Crews want somewhere on the carrier to drop choker chains and small tools, up to 10 kg. We are forming an open-topped pocket on the front of the headboard's right half. Your part closes its outer end.

It stands on the front face of a 40 mm square post, between 326 and 335 mm from the centre plane. The pocket's front will be a 2 mm sheet, welded to your part's front edge. At the bottom that sheet must meet a cross rail whose front is flush with the post and whose top is 37 mm above the deck. The headboard sheet lies 40 mm behind the post's front face. Stay within 60 mm ahead of the post. Rain gets in. Yearly need: 30.

Ten kilograms of chain asks little strength, so 2 mm S235 sheet is enough, and its thickness suits welding to the pocket's front.

The piece is a narrow wedge, 178 mm high, starting 25 mm above the deck. At the bottom it is only 2 mm deep, which brings the front sheet against the cross rail and closes the pocket's foot. At the top it is 39 mm deep. With the 40 mm behind the post's face, less the front sheet, the mouth is 77 mm wide, enough for a gloved hand. The slope also lets chain slide down to the rail instead of jamming.

The straight rear edge welds to the post. Laser cutting gives the slanted edge directly, with no bends, and powder coating follows with the deck.

The model, in build123d:

```python
"""Pocket side.

Drawn in side view: x points forward from the middle axle and y up from the ground, so the deck's top is at y = 545
and the post's front face at x = 78. z runs outward from the inner face, 326 mm right of the centre plane.
"""

from build123d import *

DECK_PLAN = [(-718, 412), (-278, 444), (38, 331)]  # half of the flat top
BEAM = (40, 40, 3)
POST_X = DECK_PLAN[-1][0] + BEAM[0] / 2
POST_FRONT = POST_X + BEAM[0] / 2
HEADBOARD_T = 2
POCKET = [(POST_FRONT, 570), (POST_FRONT + HEADBOARD_T, 570), (117, 748), (POST_FRONT, 748)]


def outline(corners, radius=0):
    """A flat face inside straight sides."""
    turn = sum(a[0] * b[1] - a[1] * b[0] for a, b in zip(corners, [*corners[1:], corners[0]]))
    face = Face(Wire.make_polygon(corners if turn > 0 else corners[::-1]))
    return face.fillet_2d(radius, face.vertices()) if radius else face


face = outline(POCKET)
thickness = HEADBOARD_T
holes = ()
windows = ()

with BuildPart() as piece:
    with BuildSketch():
        add(face)
        for x, y, d in holes:
            with Locations((x, y)):
                Circle(d / 2, mode=Mode.SUBTRACT)
        for x, y, length, width, radius in windows:
            with Locations((x, y)):
                RectangleRounded(length, width, radius, mode=Mode.SUBTRACT)
    extrude(amount=thickness)

result = piece.part
```
